The frame of a 128 kg benchtop machine has two side tubes 420 mm apart between centres, joined above the floor at the front only, because a plate with most of the electrics slides out over the floor at the rear. A member is needed that ties the rear ends together from below: it is welded to the underside of the 2 mm steel floor and to two steel plates, 40 mm square and 8 mm thick, that are centred under the tubes and take the rear feet. The bench is 70 mm below the floor, and when the machine is pushed sideways on uneven ground a foot can pass on up to 630 N; 60 a year are required.

With the space above the floor reserved for the sliding plate, the tie has to lie underneath. A flat bar does this with little height: 40 x 8 mm S235, sawn to 380 mm, which is the 420 mm between the tubes less the two half plates at its ends. It is as thick and as wide as those plates, so all three make one level strip and the welds run straight across. It still leaves 62 mm above the bench.

Strength doesn't decide the section. A sideways 630 N gives 630 / (40 x 8) = 2 MPa along the bar. It acts at the bench, though, 66 mm below the bar's middle, and if the bar had to take that moment alone, it would add 630 x 66 / (40 x 8² / 6) = 97 MPa of bending. The sum of 99 MPa is well below the 235 MPa at which S235 yields.

What matters is that the open end of the frame stays square in plan. Lying flat, the bar is (40 / 8)² = 25 times as stiff in that direction as it is up and down. It adds little against twisting of the frame, which the side tubes and the bed above must resist.

It needs no holes.

The model, in OpenSCAD:

```openscad
// Tie bar. Joins the rear feet under the floor, and leaves the sliding plate's way out free.

$fn = 96;

foot_x = 210;
tube = 40;
foot_plate_t = 8;

length = 2 * foot_x - tube;

translate([-length / 2, -tube / 2, -foot_plate_t])
    cube([length, tube, foot_plate_t]);
```
